- Keeps sand from rising through the corners of a rover's folded sheet floor. Twenty a year; half the corners are mirror images.
- Datum: the inside corner of the side wall and end wall. u runs along the side wall, v along the end wall, in mm.
- All flanges are 1.5 thick. On the side wall, the end wall's flange covers u = 0 to 25 and the floor's flange starts at u = 28.5. On the end wall, the floor's flange starts at v = 4.
- That leaves two upright gaps: u = 25 to 28.5, back to the side wall, and v = 1.5 to 4, back to the end wall. The floor plate is also slit below both.
- The floor's side flange rises 6 above the plate. A motor mount hangs 6.5 above the plate from u = 25.5 inward.
- No load; dry sand, vibration, folded edges that vary by some tenths.

Folded edges never close a corner exactly, so the seal has to be soft and slightly too large. I cut it from 6 mm self-adhesive closed-cell foam and stick it on the floor plate. Six millimetres reaches the top of the side flange and still passes under the motor mount with 0.5 to spare.

The body is about 35 × 13 mm and covers the slits in the plate. Two tongues reach out of it, one into each upright gap, as far as the walls. Wherever foam meets metal the outline is 0.8 mm oversize, so the pad presses on flanges and walls and takes up the bending tolerance.

The outline is flat and lasered, with small rounded corners. For the mirrored corners the same outline is cut with the sheet turned over.

The model, in CadQuery:

```python
"""Corner pad. Closed-cell foam that presses on the flanges round a corner of the floor; two tongues reach between them to the walls.
The origin is the middle of the rover, on top of the floor plate: u = 208.5 - x and v = 142 - y."""

import cadquery as cq

THIN = 1.5
PLATE = 3
HALF_L = 210
HALF_W = 145
INNER_W = HALF_W - PLATE
WALL_PITCH = 76
CORNER_X = 2.5 * WALL_PITCH
END_FLANGE = 26.5
FLOOR_LIP_HALF = 180
FLOOR_END_HALF = INNER_W - 4
CORNER_PAD, CORNER_PAD_T, CORNER_SQUEEZE = (34, 12), 6, 0.8


def panel(x0, x1, y0, y1, radius):
    return (
        cq.Workplane("XY")
        .center((x0 + x1) / 2, (y0 + y1) / 2)
        .rect(abs(x1 - x0), abs(y1 - y0))
        .extrude(CORNER_PAD_T)
        .edges("|Z")
        .fillet(radius)
    )


squeeze, corner_x, corner_y = CORNER_SQUEEZE, HALF_L - 2 * THIN, INNER_W - THIN
result = (
    panel(corner_x - CORNER_PAD[0], corner_x + squeeze, corner_y - CORNER_PAD[1], corner_y + squeeze, 1.5)
    .union(panel(FLOOR_LIP_HALF - squeeze, HALF_L - END_FLANGE + squeeze, FLOOR_END_HALF, INNER_W + squeeze, 1))
    .union(panel(CORNER_X, HALF_L - THIN + squeeze, FLOOR_END_HALF - squeeze, corner_y + squeeze, 1.5))
)
```
